This plate is the slide of a pipe support that is pushed along two rails by hand. It carries a welded stand with a lifting table. Datum: the plate's middle.

- Four guide blocks below, 60 mm wide, centred 65 mm fore and aft and 300 mm to each side; four M8 each, on 40 × 40 mm.
- The stand's foot reaches 232 mm to each side.
- Four 30 mm rods come down through the plate as the table sinks, at 45 and 170 mm, with 40 mm washers on their ends. A 26 mm lifting screw comes down in the middle.
- M12 lock levers press on bars at 253 mm to each side.
- Rubber bumpers with M10 studs, 15 mm long, meet the next slide, in line with the rails.

Load: 14.7 kN down. Covers stand 373 mm out. 120 a year.

The load comes down through the stand and goes out to the blocks. At the edge of the stand's foot, 68 mm from a block's middle, 7.35 kN bends a section 240 mm wide and 20 thick to 31 MPa. S235 plate of 20 mm is ample, and it is thick enough to take the bumpers' M10 threads in its edges.

The plate is 240 × 670 mm, so it covers the blocks to 5 mm past their outer edges. It is plasma-cut and welded to the stand. Only then are the block seats milled 2 mm deep, because welding warps the plate. On one side the seat's shoulder touches the blocks and lines them up; on the other it stays 1 mm clear, so the rails are not forced.

Holes of 46 mm let the rods pass with their washers, and one of 50 mm the screw. The levers' M12 threads are cut straight into the plate, 80 mm fore and aft.

The model, in build123d:

```python
"""Support base. x runs fore and aft from the plate's middle, y to its sides; z = 0 is the underside before its seats are milled."""

from functools import cache
from build123d import *

PITCH = {4: 0.7, 5: 0.8, 6: 1, 8: 1.25, 10: 1.5, 12: 1.75, 16: 2}
CORE = {4: 3.3, 5: 4.2, 6: 5, 8: 6.8, 10: 8.5, 12: 10.2, 16: 14}
CLEAR = {4: 4.5, 5: 5.5, 6: 6.6, 8: 9, 10: 11, 12: 13.5, 16: 17.5}
UP = (0, 0, 1)
DOWN = (0, 0, -1)
SIDES = (-1, 1)
THICK = 20
FACING = 2  # milled off a welded plate where something bears on it


def grid(xs, ys):
    return [(x, y) for x in xs for y in ys]


def corners(x, y):
    return grid((-x, x), (-y, y))


def on(z, points):
    return [(x, y, z) for x, y in points]


BAR_Y = 253
RAIL_Y = 300
BLOCK_W = 60
BLOCK_HOLES = corners(20, 20)
BLOCK_EDGES = {-1: RAIL_Y - BLOCK_W / 2, 1: RAIL_Y - BLOCK_W / 2 - 1}  # of their milled seats: the blocks on the -Y side lie against theirs, those on the +Y side stay 1 clear
SLED_HALF = 335
BUFFER_STUD = 15
SUPPORT_HALF, SUPPORT_BLOCKS = 120, corners(65, RAIL_Y)
RODS = corners(45, 170)
ROD_WAY_D, SCREW_WAY_D = 46, 50
LEVERS = corners(80, BAR_Y)


def facing(places, way=UP):
    """Places whose z axis points that way."""
    return [Location(Plane(at, z_dir=way)) for at in places]


def shifted(offsets, points):
    return [(x + u, y + v) for x, y in offsets for u, v in points]


def drill(places, d, depth, along=DOWN):
    with Locations(*facing(places, along)):
        Cylinder(d / 2, depth, align=(Align.CENTER, Align.CENTER, Align.MIN), mode=Mode.SUBTRACT)


def tap(places, size, depth, along=DOWN, blind=False):
    drill(places, size, depth, along)
    if blind:
        drill(places, CORE[size], depth + 3 * PITCH[size], along)


def block(xs, ys, zs, mode=Mode.ADD):
    with Locations((sum(xs) / 2, sum(ys) / 2, sum(zs) / 2)):
        Box(*(abs(b - a) for a, b in (xs, ys, zs)), mode=mode)


def block_seats(xs):
    """Milled after welding, in the underside of a plate that rides on the rails."""
    for side, edge in BLOCK_EDGES.items():
        block(xs, (side * edge, side * SLED_HALF), (0, FACING), Mode.SUBTRACT)


SUPPORT_BLOCK_SCREWS = shifted(SUPPORT_BLOCKS, BLOCK_HOLES)
BUMPER_HOLES = {s: [(s * SUPPORT_HALF, y, (FACING + THICK) / 2) for y in (-RAIL_Y, RAIL_Y)] for s in SIDES}


@cache
def make_support_base():
    with BuildPart() as base:
        block((-SUPPORT_HALF, SUPPORT_HALF), (-SLED_HALF, SLED_HALF), (0, THICK))
        block_seats((-SUPPORT_HALF, SUPPORT_HALF))
        drill(on(THICK, RODS), ROD_WAY_D, THICK)
        drill([(0, 0, THICK)], SCREW_WAY_D, THICK)
        drill(on(THICK, SUPPORT_BLOCK_SCREWS), CLEAR[8], THICK)
        tap(on(THICK, LEVERS), 12, THICK)
        for s, holes in BUMPER_HOLES.items():
            tap(holes, 10, BUFFER_STUD + 3, (-s, 0, 0), blind=True)
    return base.part


result = make_support_base()
```
